This conductor is the only bond between a substation's neutral and earth, and must carry a fault of 24 kA for 3 s. It joins two upright copper faces at right angles; from the line where their planes meet, the neutral bar has its 13.5 hole at 33 and the earth bar its M12 thread at 125, both at the same height, while another conductor covers the neutral bar from 56 onwards. The earth bar is 40 high and the neutral bar 50, the bay is dry but unheated, and 200 are needed a year.

Two faces at right angles ask for a simple L of flat copper bar, bent once. A section of 40 × 8 gives 320 mm², and 24 kA for 3 s is then 24,000 × √3/320 = 130 A√s/mm², which bare copper stands. The holes narrow the bar, but they lie within the bolted laps, where the mating bar shares the current.

The short leg is 49 long over the outside of the bend. It ends 7 before the neighbouring conductor, with its 13.5 hole at 33. The inside radius is 8, so the flat starts at 16, and the nut's 26 flange at 33 clears the bend by 4. The long leg is 145, with its hole at 125.

The bar is 40 high, like the earth bar. It is tinned so that the joints stay sound in the unheated bay.

The model, in OpenSCAD:

```openscad
// Earth link. The one bond of neutral to earth; its origin is the corner between the two bars.

$fn = 96;

LENGTH = 2800;
CLEAR_12 = 13.5;  // clearance hole
WIDE = 750;
NARROW = 620;
DOOR_GAP = 8;
DOOR_EDGE = (LENGTH - 2 * WIDE - 2 * NARROW - 3 * DOOR_GAP) / 2;
SEAM_1 = DOOR_EDGE + WIDE + DOOR_GAP / 2;
SEAM_2 = SEAM_1 + WIDE + DOOR_GAP;
SEAM_3 = SEAM_2 + NARROW + DOOR_GAP;
TANK_L = 1280;
TANK_X = (SEAM_1 + SEAM_3) / 2;
TANK_Y = 560;
PAD_H = 20;
EARTH_BAR = [360, 40, 12];
EARTH_LINK_T = 8;
EARTH_HOLES = [-160, -50, 0, 50, 160];
BAR_END = [20, 60];
NEUTRAL_Y = 845;
NEUTRAL_X = [2150, 2700];

LINK_BOLT_X = NEUTRAL_X[0] + BAR_END[0];
EARTH_FACE_X = TANK_X + TANK_L / 2 + PAD_H + EARTH_BAR[2];

x = LINK_BOLT_X - EARTH_FACE_X;
y = TANK_Y + EARTH_HOLES[4] - NEUTRAL_Y;
eps = 0.1;

function arc(c, r, from, to, n = $fn / 4) =
    [for (i = [0 : n]) let (a = from + (to - from) * i / n) c + r * [cos(a), sin(a)]];

// Bent bar with its outer corner at the origin, one leg along +x and one along -y; r is the inside radius.
module folded(end_x, end_y, t, width, r) {
    c = [r + t, -r - t];
    linear_extrude(width, center = true)
        polygon(concat(
            [[end_x, 0]],
            arc(c, r + t, 90, 180),
            [[0, end_y], [t, end_y]],
            arc(c, r, 180, 90),
            [[end_x, -t]]
        ));
}

module hole(d) {
    translate([0, 0, -eps])
        cylinder(d = d, h = EARTH_LINK_T + 2 * eps);
}

difference() {
    folded(x + 16, y - BAR_END[0], EARTH_LINK_T, EARTH_BAR[1], EARTH_LINK_T);
    translate([x, 0, 0]) rotate([90, 0, 0]) hole(CLEAR_12);
    translate([0, y, 0]) rotate([90, 0, 90]) hole(CLEAR_12);
}
```
